A mobile robot's chassis has a flat main plate with four upright posts that carry the payload. This wall closes the frame between two posts, at the front and again at the rear.

Datum: the plate's top face, midway between the posts; sideways positions as seen from outside.

- Posts: 30 mm square, centres at ±205 mm; the wall is joined to both.
- Plate: 3 mm thick, with locating slots 20.4 mm long at ±70 mm.
- Two 16 mm wide bars for cable looms lie on the wall's top edge at ±100 mm, 110.5 mm up.
- Front: a sensor shelf hangs on two M5 screws at ±50 mm, 68.5 mm up.
- Leads pass in grommets for 16 mm holes, 14.5 mm up: at the middle, and at the rear also 160 mm to the left.
- Looms are tied along the top edge.
- Side load: about 100 N along the wall.
- Dry indoor use; 600 a year.

The wall works in shear, and 100 N over a 380 mm long sheet is next to nothing. Welding and pressed-in M5 nuts therefore set the thickness: 3 mm S235, like the plate.

It is a flat laser-cut blank, 380 mm long to fill the gap between the posts. Two 20 mm tabs drop into the plate's slots and locate it for welding. They reach 2.6 mm down, so they stay inside the 3 mm plate.

One blank serves both ends. It has both 16 mm lead holes and the two 6.4 mm holes for M5 clinch nuts, though each end leaves some unused. Nine 12 × 4 mm slots, 40 mm apart and 7 mm below the top edge, take cable ties. That pitch puts slots on either side of each loom bar, with none under it.

The model, in build123d:

```python
"""End wall, seen from outside: X to the right, Y up from the ground. The main plate's top face is at Y = FLOOR = 169.5."""

from build123d import *

MOUNT_Y = 205
WHEEL_D = 125
AXLE_Z = WHEEL_D / 2
CASTER_TOP = AXLE_Z + 94
SHEET = 3
CLINCH = {3: (4.2, 6.3, 1.5), 4: (5.4, 7.9, 2), 5: (6.4, 8.7, 2)}  # self-clinching nuts: hole, body, height
SEAT_T = 10
UNDER = CASTER_TOP + SEAT_T
FLOOR = UNDER + SHEET
WALL_TOP = 280
TAB = 20
TAB_PLAY = 0.4
END_TABS = (-70, 70)
POST = 30
SMALL_GROMMET = 16
GROMMET_Z = 184
SERVICE_GROMMET = 160
SHELF_SCREWS = (100, 238)
CUT = Mode.SUBTRACT


def block(x0, x1, y0, y1, z0, z1, mode=Mode.ADD):
    with Locations(((x0 + x1) / 2, (y0 + y1) / 2, (z0 + z1) / 2)):
        Box(abs(x1 - x0), abs(y1 - y0), abs(z1 - z0), mode=mode)


def rods(d, start, end, points=((0, 0),), plane=Plane.XY, mode=Mode.ADD):
    """Cylinders square to a plane, from start to end along its normal."""
    with Locations(*[plane.location * Pos(*p, (start + end) / 2) for p in points]):
        Cylinder(d / 2, abs(end - start), mode=mode)


def holes(d, start, end, points=((0, 0),), plane=Plane.XY):
    rods(d, start, end, points, plane, CUT)


def slab(size, radius, start, end, points=((0, 0),), plane=Plane.XY, mode=Mode.ADD):
    """Rounded rectangles, or slots, extruded from start to end along a plane's normal."""
    with BuildSketch(plane.offset(start)) as outline:
        with Locations(*points):
            SlotOverall(max(size), min(size), 90 * (size[1] > size[0])) if 2 * radius >= min(size) else RectangleRounded(*size, radius)
    extrude(outline.sketch, end - start, dir=plane.z_dir, mode=mode)


END_WALL_THREADS = [(s * SHELF_SCREWS[0] / 2, SHELF_SCREWS[1]) for s in (1, -1)]
half = MOUNT_Y - POST / 2
tabs = END_TABS
grommets = [0, -SERVICE_GROMMET]
threads = END_WALL_THREADS

with BuildPart() as p:
    block(-half, half, FLOOR, WALL_TOP, 0, SHEET)
    for x in tabs:
        block(x - TAB / 2, x + TAB / 2, UNDER + TAB_PLAY, FLOOR, 0, SHEET)
    holes(SMALL_GROMMET, 0, SHEET, [(x, GROMMET_Z) for x in grommets])
    holes(CLINCH[5][0], 0, SHEET, threads)
    slab((12, 4), 2, 0, SHEET, [(x, WALL_TOP - 7) for x in range(-160, 161, 40)], mode=CUT)  # for cable ties

result = p.part
```
